A vertical 3 mm rod pushes and pulls the moving end of a toy bellows by 8 mm, and this block joins the two. The rod's tip stands 3 mm below the height of a 3 mm cross pin, which is held in a fork 7.2 mm wide. As the bellows works, the fork tilts between 8 and 41 degrees from upright while the block stays upright, and the pin drifts between 0.3 and 0.9 mm outward of the rod's axis. On the inner side, the next slat of the bellows begins 3.5 mm behind the pin.

The joint carries about 1 N, or 12.5 N if someone holds the bellows. It is indoors, sometimes damp, and 3,000 are needed each year.

The pin's drift decides the hole: a slot 3.4 mm high with 0.8 mm between its centres, set 0.5 mm outward of the rod. It lets the pin wander from −0.1 to 1.1 mm, more than the 0.3 to 0.9 asked.

The rod enters a blind socket 5 mm deep and stands on its flat floor, which fixes the height of the bellows. Between floor and slot there is 1.3 mm of wood. That is thin, so I use beech. In a pull, the glue carries 12.5 N over π × 3 × 5 = 47 mm², under 0.3 N/mm².

The block is 6.5 mm thick, leaving 0.35 mm on each side in the fork. Its inner face slopes away toward the top, where the tilted slat would otherwise strike it. The router cuts profile and slot in one setting, then drills the socket with the piece stood up.

CAD program (build123d, mm):

```python
"""Rod end. The origin lies on the rod's axis, at the height of the pin."""

from math import cos, radians, sin
from build123d import *

PIN_GLUE, PIN_RUN = 3.1, 3.4  # drills for a glued and for a running pin
EDGE = 0.5  # tumbled edges
LEAD = 0.3  # lead-in on pins and holes
SHAFT_Z = 43.5
CAGE_CAM_D, CAGE_CAM_OFF, CAGE_CAM_ANGLE = 32, 4, 15
STRIP_W = 10
CAGE_ROD_L = 87
CAGE_PLAY = 1.2  # room for the cam that drives the rod, in the cage around it; their wood swells by 1 from a heated room to a damp one
CAGE_GAP = CAGE_CAM_D + CAGE_PLAY
CAGE_SOCKET = 7  # the rod's lower end stands on the flat floor of a socket this deep in the cage, which helps to set the bellows' height
SLAT_T = 3
SLATS = 6
MOVING_T = 7
FAN_X, FAN_Y, FAN_Z, FAN = 8.7, 3, 153, 16  # the first fold, and the opening
FOLD = FAN / (SLATS + 1)
FAN_PIN_UP = 4.8
ROD_END_T, ROD_END_OUT, ROD_END_UP = 6.5, 7, 4.3  # from the rod's axis and the pin's height
ROD_END_BACK = ((-0.6, ROD_END_UP), (-2.5, 1.2), (-3.1, -2))  # falls away from the last slat
ROD_END_SOCKET = 5  # blind: the rod stands on its flat floor, 1.3 under the slot
PIN_SLOT_X, PIN_DRIFT = 0.5, 0.8  # room for the pin's sideways travel
Z = Vector(0, 0, 1)


def polar(r, angle):
    return r * cos(radians(angle)), r * sin(radians(angle))


CAGE_Z = SHAFT_Z + polar(CAGE_CAM_OFF, CAGE_CAM_ANGLE)[1] + CAGE_GAP / 2
CAGE_ROD_Z = CAGE_Z + STRIP_W - CAGE_SOCKET
FOLDS = [Pos(FAN_X, FAN_Y, FAN_Z) * Rot(0, FOLD, 0)]
for _ in range(SLATS):
    FOLDS.append(FOLDS[-1] * Pos(SLAT_T, 0, 0) * Rot(0, FOLD, 0))
MOVING_END = FOLDS[-1]
FAN_PIN = (MOVING_END * Pos(MOVING_T / 2, 0, FAN_PIN_UP)).position
ROD_END_DOWN = FAN_PIN.Z - CAGE_ROD_Z - CAGE_ROD_L + ROD_END_SOCKET


def socket(points, way, d=PIN_GLUE, depth=None):
    """Holes with a lead-in, drilled one way from points on a flat face; through, if they have no depth."""
    with Locations(*[Plane(p, z_dir=-way) for p in points]):
        CounterSinkHole(d / 2, d / 2 + LEAD, depth, counter_sink_angle=90)


with BuildPart() as block:
    with BuildSketch(Plane.XZ):
        Polygon((ROD_END_OUT, -ROD_END_DOWN), (ROD_END_OUT, ROD_END_UP), *ROD_END_BACK, (ROD_END_BACK[-1][0], -ROD_END_DOWN), align=None)
    extrude(amount=ROD_END_T / 2, both=True)
    fillet(block.edges(), EDGE)
    with BuildSketch(Plane.XZ), Locations((PIN_SLOT_X, 0)):
        SlotCenterToCenter(PIN_DRIFT, PIN_RUN)
    extrude(amount=ROD_END_T, both=True, mode=Mode.SUBTRACT)
    socket([(0, 0, -ROD_END_DOWN)], Z, depth=ROD_END_SOCKET)

result = block.part
```
